Job: the wall across a survey boat, 520 mm ahead of the transom, that closes the front of its air chamber and ties hull to deck. Both shells are formed ABS, whose thickness scatters, and are bonded with paste about 1 mm thick.

Heights are from the ground, widths from the centreline. The chamber's lid is a 2 mm sheet with its underside at 158 mm; it brings two tabs, 30 mm wide, at ±70 mm. From ahead come the two sides of the battery cradle, 3 mm thick at ±72 mm, each with a tab 30 mm high centred at 60 mm. Cable grommets for 26 mm holes sit at ±128 mm, height 178 mm. Moulded handle recesses fill the corners outboard of 180 mm and above 192 mm.

If the boat floods, water presses on the lowest 150 mm with 1.8 kPa on average. We build 200 a year.

Below 158 mm this wall must hold water out; above that it only ties the shells together. I cut it from 2 mm ABS sheet by laser, the same plastic as the shells it is bonded to.

Strength first: a strip 150 mm high under 1.8 kPa bends with 0.0018 × 150² / 8 = 5.1 N mm per mm of width, which is 7.6 MPa in 2 mm sheet. ABS carries that easily.

The edge stands 1 mm back from the shells to leave room for paste. Nibs 20 mm wide reach out to them and set that gap. Slots with 0.2 mm of play take the tabs of the chamber's lid and the cradle, so the frame locks together before bonding.

Both cable holes lie wholly above the chamber's lid, as does a 190 × 66 mm window in the middle. The upper corners are cut away from 178 mm outward and 190 mm upward, to clear the handle recesses.

The model, in CadQuery:

```python
"""Fore bulkhead, drawn lying flat: x runs to port from the centreline, y up from the ground, z forward from its aft face.

The shells, and the X, Y and Z in the names of sizes, go by the boat's axes: x forward from the transom, y to port, z up from the ground."""

import math
import cadquery as cq

PORT, STARBOARD = 1, -1
SIDES = (PORT, STARBOARD)
GLUE = 0.15  # bond line of flat and cut faces
SEAM, NIB = 1, 20  # bond line against a shell's free face, filled with adhesive, and the nibs that keep it
WALL, HULL_WALL = 2.2, 3  # of the deck, drawn from 3 mm sheet, and of the hull, from 5 mm
LENGTH, BEAM = 1050, 550
FENDER_W = 12
SHEER_Z = 200  # top of the fender
CORNER_R = 12
SHEER = (0, 235, 720, 350, BEAM / 2 - FENDER_W, LENGTH - 2 * FENDER_W)
FOOT, FOOT_Z = (8, 214, 352, 900, 186, 852), -5  # the topsides, carried on down past the keel
RIM_Z = 193
KNUCKLE_Z = 178
LAP_DRAFT = 1
DECK_LINE = ((0, 233), (262, 270), (600, 274), (760, 270), (1040, 255))
KEEL_Z, KEEL_SLOPE = 20, 1.5  # the keel pad at the transom, and its fall toward the bow
BOTTOM = ((-20, 0, 116, 192, 63), (130, 0, 116, 192, 61), (280, 0, 116, 191, 60), (430, 0, 116, 189, 62), (580, 0, 106, 184, 70),
          (730, 2, 74, 164, 86), (880, 30, 36, 120, 113), (1030, 104, 16, 64, 148))
CHINE_R = 5.5
BULKHEAD_T = 2
FORE_BULKHEAD_X = 520
SOLE_Z, SOLE_TAB_Y, TAB, TAB_PLAY = 158, 70, 30, 0.2
FORE_WINDOW_Z = 214
FORE_WINDOW = (190, 66)
NIB_Y = (-75, -25, 25, 75)
NIB_Z = 130
WAY_Y, WAY_Z, WAY_D = 128, 178, 26  # cable ways, one on each side of the centreline
BATTERY = (120, 135, 190)
TRAY_W = BATTERY[1] + 6
CHEEK_T, CHEEK_TAB_Z = 3, 60


def tan(degrees):
    return math.tan(math.radians(degrees))


def keel_z(x):
    return KEEL_Z - x * tan(KEEL_SLOPE)


def across(x):
    """The frame of a plate that stands athwart with its aft face at x."""
    return cq.Plane(origin=(x, 0, 0), xDir=(0, 1, 0), normal=(1, 0, 0))


def plan(stern, quarter, centre, radius, half, bow, inset=0.0, corner=CORNER_R):
    """A plan outline: transom, straight sides, an arc to the square bow, rounded corners."""
    middle = half - radius
    reach = (stern - centre, quarter - middle)
    touch = math.atan2(reach[1], reach[0]) - math.acos(radius / math.hypot(*reach))
    end = math.acos((bow - centre) / radius)
    arc = [(centre + radius * math.cos(a), middle + radius * math.sin(a)) for a in (touch, (touch + end) / 2, end)]
    starboard = [(x, -y) for x, y in arc]
    outline = (
        cq.Workplane("XY")
        .moveTo(stern, -quarter)
        .lineTo(*starboard[0])
        .threePointArc(starboard[1], starboard[2])
        .lineTo(*arc[2])
        .threePointArc(arc[1], arc[0])
        .lineTo(stern, quarter)
        .close()
        .val()
    )
    ends = [v for v in outline.Vertices() if min(abs(v.X - stern), abs(v.X - bow)) < 1e-3]
    outline = outline.fillet2D(corner, ends)
    return outline.offset2D(-inset)[0] if inset else outline


def drawn_in(outline, wider, height, wall):
    """A plan outline moved in so far that the slopes from it to the wider one lie one wall deeper."""
    def step(run):
        return wall * math.hypot(1, run / height)

    def cheek(stern, quarter, centre, radius, half, bow):
        return (centre + half - radius) / math.sqrt(2) + radius

    stern, quarter, centre, radius, half, bow = outline
    aft, corner, _, _, side, nose = (step(a - b) for a, b in zip(outline, wider))
    back = (step(cheek(*outline) - cheek(*wider)) - side) * math.sqrt(2)
    return stern + aft, quarter - corner, centre - back, radius - side, half - side, bow - nose


def stack(*levels):
    """A ruled solid through (z, outline) levels."""
    return cq.Solid.makeLoft([outline.moved(cq.Location((0, 0, z))) for z, outline in levels], True)


def hull_form(at, wall):
    """A 10 mm slice, about x = at, of the room in the lower hull. The factors on wall keep the sloping faces one wall thick."""
    lap = WALL + SEAM + wall - (SHEER_Z - RIM_Z) * tan(LAP_DRAFT)
    tighter = max(wall - 1, 0)  # the thick sheet's inside corners are 1 mm rounder than concentric
    rim = [(z, plan(*SHEER, inset=lap + (RIM_Z - z) * tan(LAP_DRAFT))) for z in (KNUCKLE_Z + 0.42 * wall, RIM_Z + 12 + wall)]
    topsides = stack((FOOT_Z, plan(*drawn_in(FOOT, SHEER, KNUCKLE_Z - FOOT_Z, 1.05 * wall), corner=CORNER_R - wall)), *rim)

    sections = []
    for x, rise, pad, flat, chine in BOTTOM:
        half = [(pad, keel_z(x) + rise), (flat, chine), (BEAM, chine)]
        points = [(-y, z) for y, z in half[::-1]] + half + [(BEAM, -40), (-BEAM, -40)]
        water = cq.Wire.makePolygon([cq.Vector(x, y, z) for y, z in points], close=True)
        water = water.fillet2D(15, [v for v in water.Vertices() if abs(v.Y) < BEAM - 1])
        sections.append(water.offset2D(wall * math.hypot(1, rise / 150, x / 3200), "intersection")[0])

    form = (
        cq.Workplane("XY")
        .box(10, 2 * BEAM, 2 * BEAM)
        .translate((at, 0, 0))
        .intersect(cq.Workplane(obj=topsides))
        .cut(cq.Workplane(obj=cq.Solid.makeLoft(sections)), clean=False)
    )

    # the chines run fore and aft, between the bottom and the topsides
    under = [f for f in form.faces().vals() if f.BoundingBox().zmax < KNUCKLE_Z - 10]
    edges = [e for f in under for e in f.Edges()]
    chines = [e for e in edges if e.BoundingBox().xlen > 1 and sum(e.isSame(other) for other in edges) == 1]
    return form.newObject(chines).fillet(CHINE_R - tighter).val()


def room_in(x, gap):
    """The room in the shells, less a bond line, on a plane athwart at x and up to the deck."""
    window = cq.Face.makePlane(2 * BEAM, 2 * BEAM, (x, 0, 0), (1, 0, 0))
    hull = across(x).toLocalCoords(window.intersect(hull_form(x, HULL_WALL + gap)))
    (x0, z0), (x1, z1) = DECK_LINE[1:3]
    top = z0 + (z1 - z0) * (x - x0) / (x1 - x0) - WALL - gap
    return (
        cq.Sketch()
        .face(cq.Compound.makeCompound(hull.Faces()))
        .push([(0, (RIM_Z + top) / 2)])
        .rect(400, top - RIM_Z)  # the deck's shoulders, further out, fall to the handle pockets
        .reset()
        .clean()
    )


def bedded(x, upright, level):
    """That room less the seam, with nibs that stand on the shells where these upright and level lines cross its edge."""
    full, drawn_back = room_in(x, GLUE), room_in(x, SEAM)
    return (
        cq.Sketch()
        .push([(y, 0) for y in upright])
        .rect(NIB, 2 * BEAM)
        .push([(0, z) for z in level])
        .rect(2 * BEAM, NIB)
        .reset()
        .clean()
        .face(full, mode="i")
        .face(drawn_back)
        .clean()
    )


def rounded(width, height, radius):
    return cq.Sketch().rect(width, height).vertices().fillet(radius).reset()


# With the cable ways, and slots for the tabs of the sole, which is the air chamber's lid: the frame locks together on the bench.
outline = (
    bedded(FORE_BULKHEAD_X + BULKHEAD_T / 2, NIB_Y, (NIB_Z,))
    .push([(side * WAY_Y, WAY_Z) for side in SIDES])
    .circle(WAY_D / 2, mode="s")
    .push([(side * SOLE_TAB_Y, SOLE_Z + BULKHEAD_T / 2) for side in SIDES])
    .rect(TAB + TAB_PLAY, BULKHEAD_T + TAB_PLAY, mode="s")
    .push([(0, FORE_WINDOW_Z)])
    .face(rounded(*FORE_WINDOW, 20), mode="s")
    .push([(side * (TRAY_W + CHEEK_T) / 2, CHEEK_TAB_Z) for side in SIDES])
    .rect(CHEEK_T + TAB_PLAY, TAB + TAB_PLAY, mode="s")
    .push([(238, 250), (-238, 250)])
    .face(rounded(120, 120, 12), mode="s")  # clears the handle pockets
    .reset()
    .clean()
)

result = cq.Workplane("XY").placeSketch(outline).extrude(BULKHEAD_T)
```
